Upper half of a walking toy robot's foot, one design for both sides, 400,000 a year. It takes the robot's 6.4 N and 10 N sideways. Origin: middle of the ankle axis.

- Shin: a journal from each side, 8.0 thick at the middle and 8.3 at ±15.4. The shin's inner faces are at ±19.1.
- Strut: its eye is 24.4 wide, 14 behind at axis height. Its steel pin has a 3 mm shank to −17, a 3.4 knurled shoulder from +12.5 to +17.9, and a 4.8 head.
- Sole: meets you 32.7 below, with 4.3 sockets at (±15, 20 ahead) and (±20.5, 18.5 behind). Its 2.6 × 8 tapping screws come from below and reach 5.4 past the seam.
- In the sole, loose until you close it: a 3 mm axle, 37.4 long, 33.4 behind and 35.55 below, with a roller 30 long and 8 thick; and a rubber grip's flange, 28 to 38 ahead, top 34.9 below.
- Instep plate: two upright 3 mm pegs at ±7, 26 ahead.

The other foot's centre is 70 away.

Four things have to be held at once: ankle, strut, axle and toe grip. A hollow ABS moulding with 1.6 mm walls, up to 2.3 on its slopes, does it, with bosses and ribs hanging from its roof.

Bosses inside the side walls carry the ankle from ±15.4 outward. That is as wide apart as the shin allows, and best against sideways pulls. Their holes open outward with the journal's draft and keep 0.18 mm of play.

Two more bosses start at ±12.5 and leave the strut's eye 0.3 mm a side. The near one is 3.34 mm and grips the pin's shoulder; the far one is a blind 2.94 mm hole that grips its end. Slides from both sides core all these holes.

Closing the sole also traps its loose pieces: one rib presses on the grip's flange, and two stand on the axle's free ends. Four posts with spigots take the screws.

The foot is 84 mm long and about 56 wide, which leaves 14 mm between the feet.

The model, in CadQuery:

```python
"""Foot. Bosses in its walls carry the ankle's journal and the strut pin. One rib keeps the toe grip down, and two stand on the roller's axle.
The origin lies on the seam with the sole, 13 behind and 32.7 below the middle of the ankle axis; x across, y backward, z up."""

import math
import cadquery as cq

WALL, DRAFT, PIN_DRAFT, CROWN = 1.6, 1.0, 0.6, 55.0  # ribs and bosses hang from the height CROWN
GLUE_HOLE = 3.1
LEAD_IN = 0.3
PRESS = 0.06
SPIGOT_LENGTH = 1.0
SCREW_26 = dict(pilot=2.1, spigot=4.1, post=5.2, tower=8.0, reach=SPIGOT_LENGTH)


def sym(half):
    """A whole outline from its +x half."""
    return [*half, *((-p[0], *p[1:]) for p in reversed(half) if p[0])]


def flip(points):
    return [(-p[0], *p[1:]) for p in points]


def pair(*outlines):
    """Each outline and its mirror image."""
    return [o for points in outlines for o in (points, flip(points))]


def rect(x0, x1, y0, y1):
    return [(x0, y0), (x1, y0), (x1, y1), (x0, y1)]


def stroke(a, b, width):
    """A bar of that width from a to b."""
    a, b = complex(*a), complex(*b)
    side = 1j * (b - a) / abs(b - a) * width / 2
    return [(p.real, p.imag) for p in (a - side, b - side, b + side, a + side)]


ANKLE = complex(-10.5, 39)
STRUT_FOOT = complex(3.5, 39)
JOURNAL_PLAY = 0.18  # at the ankle, where hole and journal have the same draft
SEAM, SOLE_Z, FOOT_RIM, FOOT_BACK = 6.3, 5.2, 38.2, 2.5
FLOOR = -0.55
ROLLER_Y = 20.4
ROLLER_D = 8.0
ROLLER_LENGTH = 30.0
AXLE_LENGTH = 37.4
STRUT_BOSS_X, ANKLE_BEARING_X, PIN_HEAD, PIN_SHOULDER, PIN_X = 12.5, 15.4, (4.8, 0.9), 3.4, (17.9, -17.0)
AXLE_DROP = SEAM - FLOOR - ROLLER_D / 2
FOOT = [(0, sym([(19.5, -57, 1.5), (25.6, -40, 25), (27.6, -20, 20), (25, -5, 15), (28.2, 13, 6), (23, 18.6, 3)])),
        (3, sym([(18.6, -54.8, 1.5), (25.1, -39.5, 25), (27.1, -20, 20), (24.6, -5, 15), (27.8, 12.6, 6), (22.8, 18.1, 3)])),
        (24, sym([(15, -37, 1.5), (18.4, -29, 10), (18.8, -20, 10), (18.7, -5, 15), (20.6, 5.5, 3), (17.6, 10, 3)])),
        (31, sym([(14.4, -30.2, 1.5), (18, -25, 10), (18.6, -19, 10), (18.5, -5, 15), (19.4, 5, 3), (16.6, 8.8, 3)])),
        (FOOT_RIM, sym([(12, -24.5, 1.5), (16, -21.5, 10), (18.4, -17, 10), (18.3, -5, 15), (18.3, 3.6, 2), (15.5, 6.6, 2)]))]
HEEL = [(0, rect(-21, 21, 0, 26)), (7.5, rect(-20.4, 20.4, 0.3, 24.8)), (16, rect(-19, 19, 0.6, 18.4))]
HEEL_STEP = [(14, rect(-18.4, 18.4, 1, 16.4)), (26, rect(-17, 17, 1.4, 12.2))]
INSTEP_PEGS = [(-7, -39), (7, -39)]
INSTEP_BAR = [(30, rect(-13.4, 13.4, -29.7, -25)), (34.4, rect(-13, 13, -29.4, -25))]
FOOT_SCREWS = [(-15, -33), (15, -33), (-20.5, 5.5, -30, 5.5), (20.5, 5.5, 30, 5.5)]
LEG_SHAFT = 3.0


def outline(points, z=0.0, inset=0.0, r=0.0, least=0.3):
    """A closed wire at height z, moved in by inset, with its corners rounded."""
    if sum(a[0] * b[1] - a[1] * b[0] for a, b in zip(points, [*points[1:], points[0]])) < 0:
        points = points[::-1]
    at, n = [complex(*p[:2]) for p in points], len(points)
    way = [(b - a) / abs(b - a) for a, b in zip(at, [*at[1:], at[0]])]
    bend = [way[k] / way[k - 1] for k in range(n)]
    turn = [math.atan2(b.imag, b.real) for b in bend]
    at = [at[k] + 1j * way[k - 1] * inset * complex(1, math.tan(turn[k] / 2)) for k in range(n)]
    radii = [p[2] if len(p) > 2 else r for p in points]
    reach = [q and max(q - inset * math.copysign(1, t), least) * math.tan(abs(t) / 2) for q, t in zip(radii, turn)]
    fit = [min(1, 0.9 * abs(at[(k + 1) % n] - at[k]) / (reach[k] + reach[(k + 1) % n] or 1e-9)) for k in range(n)]
    reach = [reach[k] * min(fit[k - 1], fit[k]) for k in range(n)]
    edges, space = [], lambda p: cq.Vector(p.real, p.imag, z)
    for k in range(n):
        enter, leave, onward = at[k] - way[k - 1] * reach[k], at[k] + way[k] * reach[k], (k + 1) % n
        if reach[k]:
            edges.append(cq.Edge.makeTangentArc(space(enter), cq.Vector(way[k - 1].real, way[k - 1].imag, 0), space(leave)))
        edges.append(cq.Edge.makeLine(space(leave), space(at[onward] - way[k] * reach[onward])))
    return cq.Wire.assembleEdges(edges)


def taper(height, draft=DRAFT):
    return abs(height) * math.tan(math.radians(draft))


def eased(solid, z, edge):
    """Rounds the edges that lie at height z."""
    if not edge:
        return solid
    return solid.fillet(edge, [e for e in solid.Edges() if abs(e.positionAt(0).z - z) + abs(e.positionAt(0.5).z - z) < 1e-4])


def pad(points, z0, z1, r=0.0, edge=0.0, draft=DRAFT, inset=0.0):
    """A drafted block that narrows from z0 to z1, where its edge is rounded."""
    wires = [outline(points, z0, inset, r), outline(points, z1, inset + taper(z1 - z0, draft), r, edge + 0.2)]
    return eased(cq.Solid.makeLoft(wires, True), z1, edge)


def pads(outlines, z0, z1):
    """Straight blocks from z0 to z1."""
    return [cq.Workplane("XY", origin=(0, 0, z0)).polyline(points).close().extrude(z1 - z0).val() for points in outlines]


def tiers(levels, wall=0.0, r=2.0, edge=1.0):
    """A faceted body through levels; with wall, the room inside it, open below."""
    edge = 0 if wall else edge
    wires = [outline(points, z - wall, wall + sum(inset), r, edge + 0.2) for z, points, *inset in levels]
    return eased(cq.Solid.makeLoft(wires, True), levels[-1][0] - wall, edge)


def peg(x, y, d, z0, z1):
    """A round pin or hole, d across at z0, that narrows toward z1."""
    return cq.Solid.makeCone(d / 2, d / 2 - taper(z1 - z0, PIN_DRAFT), abs(z1 - z0), cq.Vector(x, y, z0), cq.Vector(0, 0, z1 - z0))


def turned(profile, start, side):
    """A profile of (radius, length) corners revolved about the line from start toward that side, +x or -x."""
    section = cq.Plane(origin=start, xDir=(0, 0, -1), normal=(0, -side, 0))
    return cq.Workplane(section).polyline(profile).close().revolve(360, (0, 0, 0), (0, 1, 0)).val()


def dowel(x, y, d, z0, z1, lead=LEAD_IN):
    """A pin, d across, that hangs from z0, with a chamfer on its end at z1."""
    return cq.Workplane("XY", origin=(x, y, z0)).circle(d / 2).extrude(z1 - z0).faces("<Z").chamfer(lead).val()


def rib(points, z=0.0, r=0.0):
    """A rib that hangs from a shell's crown and has this outline at its end, z; it is taken out of the shell's room."""
    return pad(points, CROWN, z or -3, r, inset=-taper(CROWN - z, PIN_DRAFT), draft=PIN_DRAFT)


def boss(place, d, z=0.0):
    """A round boss that hangs from the crown to z; a place (x, y, x, y) ties it to the wall at the second point."""
    if len(place) == 2:
        return peg(*place, d + 2 * taper(CROWN - z, PIN_DRAFT), CROWN, z or -3)
    a, b = complex(*place[:2]), complex(*place[2:])
    a += (a - b) / abs(a - b) * d / 2
    return rib(stroke((a.real, a.imag), place[2:], d), z, 0.45 * d)


def posts(places, size, z=0.0):
    return [boss(place, size["post"], z) for place in places]


def spigots(places, size, z=0.0):
    """The ends of the posts, which enter the sole's sockets and so locate it."""
    return [dowel(*place[:2], size["spigot"], z + 0.5, z - size["reach"]) for place in places]


def pilots(places, size, depth, z=-SPIGOT_LENGTH):
    return [peg(*place[:2], size["pilot"] + 0.05, z - 0.5, z + depth) for place in places]


def foot_pins(side):
    """What the slide on one side cores: the ankle's hole, and from +x the strut pin's stepped hole, which ends blind in the far boss."""
    place = lambda p: (0, p.real - FOOT_BACK, p.imag - SEAM)
    eye = lambda x: ((SCREW_26["tower"] + JOURNAL_PLAY) / 2 + taper(x, PIN_DRAFT), x)
    cores = [turned([(0, 14), eye(14), eye(18.4), (eye(18.4)[0] + 0.6, 19), (eye(18.4)[0] + 0.6, 24), (0, 24)], place(ANKLE), side)]
    if side > 0:
        (head, tip), shank, shoulder, sunk_d = PIN_X, (LEG_SHAFT - PRESS) / 2, (PIN_SHOULDER - PRESS) / 2, PIN_HEAD[0] / 2 + 0.1
        cores.append(turned([(0, tip - 0.5), (shank, tip - 0.5), (shank, -STRUT_BOSS_X - 0.4), (shoulder, -STRUT_BOSS_X), (shoulder, head - LEAD_IN),
                             (shoulder + LEAD_IN, head), (sunk_d, head), (sunk_d, 24), (0, 24)], place(STRUT_FOOT), side))
    return cores


def group(*shapes):
    """Several solids on one stack, to be joined or cut together."""
    return cq.Workplane("XY").newObject(list(shapes))


ankle, heel, pivots, top = ANKLE.real - FOOT_BACK, STRUT_FOOT.real - FOOT_BACK, ANKLE.imag - SEAM, FOOT_RIM + 1.7
toe_rib, bearers = rect(-9, 9, -46.7, -45.3), lambda end: pair(rect(ROLLER_LENGTH / 2 + 0.7, end, ROLLER_Y - 1.4, ROLLER_Y + 1.4))
lobe = [(-40, FOOT_RIM), (ankle - 6.5, FOOT_RIM), (ankle - 3, top + 0.5), (ankle + 3, top + 0.5), (ankle + 6.5, FOOT_RIM), (30, FOOT_RIM),
        (30, 50), (-40, 50)]
room = (
    cq.Workplane(obj=tiers([*FOOT[:-1], (FOOT_RIM + WALL, FOOT[-1][1]), (top + WALL + 0.5, FOOT[-1][1], 0.04)], WALL))
    .union(group(tiers(HEEL, WALL), tiers(HEEL_STEP, WALL)))
    .cut(group(*posts(FOOT_SCREWS, SCREW_26), *(rib(points) for points in bearers(30)), rib(toe_rib, -SOLE_Z + WALL + 1.4)))
    .cut(group(*(rib(points, pivots - 3.4) for points in pair(rect(STRUT_BOSS_X + 0.05, 30, heel - 2.9, 9))),
               *(rib(points, pivots - 6) for points in pair(rect(ANKLE_BEARING_X, 30, ankle - 5.6, ankle + 5.6)))))
)
part = (
    cq.Workplane(obj=tiers([*FOOT, (top, FOOT[-1][1], 0.04)], edge=0))
    .union(group(tiers(HEEL), tiers(HEEL_STEP), tiers(INSTEP_BAR, r=0.8, edge=0.5)))
    .union(group(tiers([(7.4, rect(-5.6, 5.6, -51.1, -44)), (13.8, rect(-4.2, 4.2, -48.4, -44.4))], r=0.6, edge=0.3),
                 *(pad(rect(-14, 14, 22, v), 0.05, high, 0.6, 0.4) for v, high in ((26.9, 2.6), (26.2, 5.2)))))
    .cut(room)
    .cut(cq.Workplane("YZ").polyline(lobe).close().extrude(30, both=True))
    .union(group(*spigots(FOOT_SCREWS, SCREW_26), *pads([toe_rib], 0.5, -SOLE_Z + WALL + 1.4),
                 *pads(bearers(AXLE_LENGTH / 2), 0.5, LEG_SHAFT / 2 + 0.02 - AXLE_DROP)))
    .cut(group(*pilots(FOOT_SCREWS, SCREW_26, depth=12), *foot_pins(1), *foot_pins(-1),
               *(peg(x, y, GLUE_HOLE + 0.1, 26, 16) for x, y in INSTEP_PEGS)))
)

result = part
```
